This is the upper half of the clamp that holds a motor pod on the end of a drone's arm. Measure x from the rotor's axis, negative towards the body, and z from the arm's axis.

The arm is a 30 mm laminate tube that ends at x = -42. The pod's lower half-shell starts at x = -77.5; its joint face is at z = -0.5, with M2.5 threads at x = -71 and -55, y = ±20. The pod's wall begins at x = -39 and must not be touched. An M3 cross bolt passes vertically through everything at x = -70, its 5.5 mm head on your part, with the head's seat at z = 16.6.

Full thrust is 58 N upward at the rotor. Levered about the tube's end, it lifts the inner end of your part with 58 x 42 / 29 = 84 N. Expect vibration and dust. Quantity: 800 a year.

The part has to squeeze a tube evenly and hold 84 N at one end, mostly through the two inner screws at 42 N each. I mill it from 6061-T6, since 800 a year does not repay a casting tool and the bore needs machining anyway.

It is a half-shell with a 30 mm bore and a 2 mm wall, from x = -77.5 to -39.5, which leaves 0.5 mm to the pod's wall. The joint face is at z = 0.5. That makes a 1 mm gap to the lower half, so the halves close on the tube and not on each other.

Four ears, 5 mm thick, take the M2.5 screws in 2.7 mm holes. Fillets of 2 mm lead from ears to shell. The cross bolt has a 3.2 mm hole and a 7 mm flat cut 0.4 mm into the crown, so its head sits square. Three chevron slots, 1.5 mm wide, go through the crown of the shell.

The model, in build123d:

```python
"""Pod cap."""

import math
from build123d import *

CLEAR = {2: 2.2, 2.5: 2.7, 3: 3.2, 4: 4.3}  # ISO 273, close
TUBE_D = 30
SLEEVE_D, LOCK_SEAT_D, LOCK_SEAT_Z = 34, 7, 16.6
POD_HALF = 26
POD_POST_D = 6
CLAMP_START, CLAMP_GAP, CLAMP_HALF, CLAMP_LOCK = -77.5, 1, 17.3, -70
CLAMP_EARS, CLAMP_EAR_Y, CLAMP_EAR_D, CLAMP_CORNER_R = (-71, -55), 20, 6, 2.6
CAP_LUG_T = 5
CAP_LUG_R = 2
CAP_END = -39.5
CHEVRONS, CHEVRON_HALF, CHEVRON_RISE, CHEVRON_W, CHEVRON_EYE = (-64, -57, -50), 6, 3.5, 1.5, 2
DOWN = (Align.CENTER, Align.CENTER, Align.MAX)


def sink(d, depth):
    """A round hole down from the current locations."""
    Cylinder(d / 2, depth, align=DOWN, mode=Mode.SUBTRACT)


def corners_at(sketch, y, x0, x1):
    """The corners of an outline that lie on the lines +y and -y, between x0 and x1."""
    return [v for v in sketch.vertices() if abs(abs(v.Y) - y) < 1e-4 and x0 < v.X < x1]


def on_circle(sketch, d):
    return [v for v in sketch.vertices() if abs(math.hypot(v.X, v.Y) - d / 2) < 1e-4]


CLAMP_HOLES = [(x, s * CLAMP_EAR_Y) for x in CLAMP_EARS for s in (1, -1)]


def clamp_plan(end, rooted=False):
    """The clamp from above; rooted, it blends into a wall at its end."""
    with BuildSketch() as s:
        with Locations((CLAMP_START, 0)):
            Rectangle(end - CLAMP_START, 2 * CLAMP_HALF, align=(Align.MIN, Align.CENTER))
        with Locations(*[(x, 0) for x in CLAMP_EARS]):
            SlotCenterToCenter(2 * CLAMP_EAR_Y, CLAMP_EAR_D, rotation=90)
        if rooted:
            with Locations((end, 0)):
                Rectangle(POD_POST_D, 2 * POD_HALF, align=(Align.MIN, Align.CENTER))
        fillet(corners_at(s, CLAMP_HALF, CLAMP_START + 1, end + (1 if rooted else -1)), CLAMP_CORNER_R)
    return s.sketch


def half_shell(side, lug, radius):
    """The section of one half of the pod's tube clamp, above (1) or below (-1) the arm's axis."""
    with BuildSketch(Plane.YZ.offset(CLAMP_START)) as s:
        Circle(SLEEVE_D / 2)
        Rectangle(2 * CLAMP_EAR_Y + CLAMP_EAR_D + 2, CLAMP_GAP + 2 * lug)
        fillet([v for v in on_circle(s, SLEEVE_D) if abs(v.Y) > 1], radius)
        Circle(TUBE_D / 2, mode=Mode.SUBTRACT)
        with Locations((0, side * (CLAMP_GAP / 2 - SLEEVE_D))):
            Rectangle(2 * SLEEVE_D, 2 * SLEEVE_D, mode=Mode.SUBTRACT)
    return s.sketch


def chevron(x):
    return [(x, -CHEVRON_HALF), (x + CHEVRON_RISE, 0), (x, CHEVRON_HALF)]


with BuildPart() as p:
    extrude(half_shell(1, CAP_LUG_T, CAP_LUG_R), CAP_END - CLAMP_START, dir=(1, 0, 0))
    extrude(clamp_plan(CAP_END), SLEEVE_D, both=True, mode=Mode.INTERSECT)
    with Locations(*[(x, y, SLEEVE_D) for x, y in CLAMP_HOLES]):
        sink(CLEAR[2.5], SLEEVE_D)
    with Locations((CLAMP_LOCK, 0, SLEEVE_D)):
        sink(LOCK_SEAT_D, SLEEVE_D - LOCK_SEAT_Z)
        sink(CLEAR[3], SLEEVE_D)
    with BuildSketch():
        for x in CHEVRONS:
            left, apex, right = chevron(x)
            for end in (left, right):
                SlotCenterPoint((Vector(end) + Vector(apex)) / 2, end, CHEVRON_W)
            with Locations(left, right):
                Circle(CHEVRON_EYE / 2)
    extrude(amount=SLEEVE_D, mode=Mode.SUBTRACT)

result = p.part
```
